- Innermost of three concentric shafts in a robot's forearm; it drives the tool flange through gears with a further ratio of 75.
- Datum: rear end; distances forward in mm.
- Ball bearing, 15 mm bore, from 0 to 9. Spur gear from 12 to 30, bore 14.99, held by a circlip in its front recess at 29 to 30.
- Mitre gear from 1145 to 1162, bore 14.99, with 1 mm of shims and a circlip behind it.
- Needle bearings run directly on the shaft at 34 to 50 and 1126 to 1142. Three bronze bushes steady it from 359, 699 and 1039, each 20 long.
- Keys 5 x 5 x 14, standing 2 mm high, in one line.
- 24 Nm, 60 at peak, both ways, up to 2,190 rpm.
- 200 a year.

Needles that run straight on the shaft need a hard, ground surface over its whole length. Hardened and ground 15 mm shafting has that as bought, so the shaft is sawn to 1,162 mm, and only its details are cut: keyways with carbide, grooves and lead-ins by grinding.

Strength is settled at the keyways, 3 mm deep. Counting only the 12 mm circle beside them, 60 Nm gives 16 x 60,000 / (π x 12³) = 177 MPa. At 24 Nm the shaft twists by about 4°, which the ratio of 75 cuts to 0.05° at the flange.

The bushes leave spans of 340 mm, which alone would whirl near 15,000 rpm. But they sit in the hollow shaft around this one, which bends too: together the two whirl at 4,900 rpm, still over twice the 2,190 they must pass.

Keyways sit at 20 and 1153 mm, under their gears. Grooves of 14.3 mm for standard circlips start at 29 and 1142.9, where spur gear and shims stop. Both ends taper by 0.4 mm, to start bearings and hubs squarely.

The part in build123d (millimetres):

```python
"""A6 drive shaft. Its rear end, the brief's datum, is at z = -179; z points forward."""

import math
from collections import namedtuple
from build123d import *

FORE_LENGTH = 1000
PITCH = {3: 0.5, 4: 0.7, 5: 0.8, 6: 1, 8: 1.25, 10: 1.5, 12: 1.75, 16: 2, 20: 2.5, 24: 3}
TAP_DRILL = {3: 2.5, 4: 3.3, 5: 4.2, 6: 5, 8: 6.8, 10: 8.5, 12: 10.2, 16: 14, 20: 17.5, 24: 21}
STOCK = 3  # on cast faces that are machined
BEARING_FIT = 0.02
FINE_PITCH = 1.5
LEAD_IN = 0.8
SHIM = 1  # a pack of shims, picked at assembly
WAYS = {"+X": (1, 0, 0), "-X": (-1, 0, 0), "+Y": (0, 1, 0), "-Y": (0, -1, 0), "+Z": (0, 0, 1), "-Z": (0, 0, -1)}
ADD = Mode.ADD
CUT = Mode.SUBTRACT
Seat = namedtuple("Seat", "at up d depth inner fit lead", defaults=(STOCK + 1, 0, False, (LEAD_IN, 45)))
Pad = namedtuple("Pad", "at up w h depth r", defaults=(STOCK + 1, 10))
Back = namedtuple("Back", "at up d sweep disc wide", defaults=(180, 80, 5))
BackSpot = namedtuple("BackSpot", "at up d bore wide", defaults=(5,))


def way(up):
    return Vector(WAYS.get(up, up)).normalized()


def facing(at, up="+Z", x=None):
    """The place whose z points along up."""
    x = x or ((0, 1, 0) if up in ("+X", "-X") else (1, 0, 0) if up in WAYS else None)
    return Plane(origin=at, x_dir=x, z_dir=way(up)).location


def polar(r, angle, centre=(0, 0)):
    return centre[0] + r * math.cos(math.radians(angle)), centre[1] + r * math.sin(math.radians(angle))


def lead_length(lead):
    return lead[0] / math.tan(math.radians(lead[1]))


def thread_pitch(hole):
    return FINE_PITCH if hole.kind == "fine" else PITCH[hole.d]


def drill_size(hole):
    return {"tap": TAP_DRILL.get(hole.d), "fine": hole.d - FINE_PITCH, "ream": hole.d - (0.2 if hole.d <= 13 else 0.5)}.get(hole.kind, hole.d)


def drilled_depth(hole):
    return hole.depth + (2.5 * thread_pitch(hole) if hole.kind in ("tap", "fine") else 0)


def outline(points, r=0):
    """A face through corners (x, y) or (x, y, radius)."""
    corners = []
    for before, here, after in zip(points[-1:] + points[:-1], points, points[1:] + points[:1]):
        p, radius = Vector(here[:2]), here[2] if len(here) > 2 else r
        a, b = (Vector(before[:2]) - p).normalized(), (Vector(after[:2]) - p).normalized()
        half = math.radians(a.get_angle(b)) / 2
        run = radius / math.tan(half)
        corners.append((p + a * run, p + (a + b).normalized() * (radius / math.sin(half) - radius), p + b * run) if radius else (p,))
    edges = []
    for here, after in zip(corners, corners[1:] + corners[:1]):
        if len(here) == 3:
            edges.append(Edge.make_three_point_arc(*here))
        if (after[0] - here[-1]).length > 1e-6:
            edges.append(Edge.make_line(here[-1], after[0]))
    face = Face(Wire(edges))
    return face if face.normal_at().Z > 0 else -face


def oblong(x0, x1, y0, y1, r=0):
    return outline([(x0, y0), (x1, y0), (x1, y1), (x0, y1)], r)


def turned(profile, *places, mode=ADD):
    """Revolves corners (r, z) or (r, z, radius) about the z of each place."""
    with BuildPart(mode=Mode.PRIVATE) as feature:
        revolve(Plane.XZ * outline(profile), Axis.Z)
    add([place * feature.part for place in places or [Location()]], mode=mode, clean=False)


def sleeve(d, z0, z1, bore=0, c=0):
    """The profile of a disc or tube, with chamfers c."""
    r, b = d / 2, bore / 2
    if not c:
        return [(b, z0), (r, z0), (r, z1), (b, z1)]
    inside = [(b + c, z1), (b, z1 - c), (b, z0 + c), (b + c, z0)] if b else [(0, z1), (0, z0)]
    return [(r - c, z0), (r, z0 + c), (r, z1 - c), (r - c, z1)] + inside


def cutter(cut):
    if isinstance(cut, Pad):
        return Solid.extrude(oblong(-cut.w / 2, cut.w / 2, -cut.h / 2, cut.h / 2, cut.r), (0, 0, cut.depth))
    if isinstance(cut, Back):
        section = Rot(0, 0, -cut.sweep) * (Plane.XZ * outline(sleeve(cut.d + 2 * cut.disc, -cut.wide, 0, cut.d)))
        ends = [Pos(*polar((cut.d + cut.disc) / 2, s * cut.sweep), -cut.wide) * Solid.make_cylinder(cut.disc / 2 - 0.01, cut.wide) for s in SIDES]
        ring = Solid.revolve(section, 2 * cut.sweep, Axis.Z)
        return ring.fuse(*ends) if cut.sweep < 180 else ring
    if isinstance(cut, Seat):
        r, inner = cut.d / 2, cut.inner / 2
        mouth = [(r, cut.depth - lead_length(cut.lead)), (r + cut.lead[0], cut.depth)] if cut.fit else [(r, cut.depth)]
        profile = [(inner, 0), (r, 0), *mouth, (inner, cut.depth)]
    elif isinstance(cut, BackSpot):
        profile = sleeve(cut.d, -cut.wide, 0)
    else:
        r, depth = drill_size(cut) / 2, drilled_depth(cut)
        steps = dict.fromkeys([(r, -depth), (r, -cut.depth), (cut.d / 2, -cut.depth)])
        profile = [(0, -depth - (cut.kind != "flat") * 0.6 * r), *steps, (cut.d / 2, 0), (0, 0)]
    return Solid.revolve(Plane.XZ * outline(profile), 360, Axis.Z)


def machine(cuts):
    """Takes the seats, pads and holes off the part."""
    add([cutter(cut).locate(facing(cut.at, cut.up)) for cut in cuts], mode=CUT, clean=False)


SIDES = (1, -1)
WRIST_TEETH = (30, 60)
WRIST_MODULE = 2
KEY_HIGH, KEY_LOW = 3, 2  # how far a key stands above its shaft; less on 15 mm
KEY_SIDE = 5
KEY_LONG = 14
Gear = namedtuple("Gear", "module teeth wide bore key rise hub recess", defaults=(0, KEY_HIGH, (0, 0), (0, 0)))
GEAR_PLANES = (-123.3, -145, -167)
MIDDLE_TUBE = (28, 20, GEAR_PLANES[1], 963)
INNER_SHAFT = (15, 0, -179, 983)
Circlip = namedtuple("Circlip", "groove d thick wide")
SMALL_CLIP = Circlip(14.3, 19, 1, 1.1)
LARGE_CLIP = Circlip(27, 31.6, 1.5, 1.6)
SMALL_HUB, LARGE_HUB = 34, 54  # mounting distances of the mitre gears
A5_WHEEL = Gear(WRIST_MODULE, WRIST_TEETH[1], 16, MIDDLE_TUBE[0] - BEARING_FIT, KEY_SIDE, hub=(48, 2), recess=(33, LARGE_CLIP.thick))
WHEEL_LONG = A5_WHEEL.wide + A5_WHEEL.hub[1]
A5_GROOVES, A6_GROOVES = ((FORE_LENGTH - hub - SHIM - clip.wide, plane + WHEEL_LONG - clip.thick)
                          for hub, clip, plane in ((LARGE_HUB, LARGE_CLIP, GEAR_PLANES[1]), (SMALL_HUB, SMALL_CLIP, GEAR_PLANES[2])))


def keyways(d, rise, *places):
    return [Pad((d / 2 + rise - KEY_SIDE, 0, z), "+X", KEY_SIDE, KEY_LONG, KEY_SIDE - rise + 0.5, KEY_SIDE / 2) for z in places]


A6_KEYWAYS = keyways(INNER_SHAFT[0], KEY_LOW, GEAR_PLANES[2] + 8, INNER_SHAFT[3] - 9)


def grooves(clip, *starts):
    turned(sleeve(clip.d, 0, clip.wide, clip.groove), *[Pos(0, 0, z) for z in starts], mode=CUT)


def shaft_line(d, start, end):
    """The outside of a shaft with a lead-in at each end."""
    return [(d / 2 - 0.4, start), (d / 2, start + 1.5), (d / 2, end - 1.5), (d / 2 - 0.4, end)]


d, _, start, end = INNER_SHAFT
with BuildPart() as shaft:
    turned([(0, start), *shaft_line(d, start, end), (0, end)])
    grooves(SMALL_CLIP, *A6_GROOVES)
    machine(A6_KEYWAYS)

result = shaft.part
```
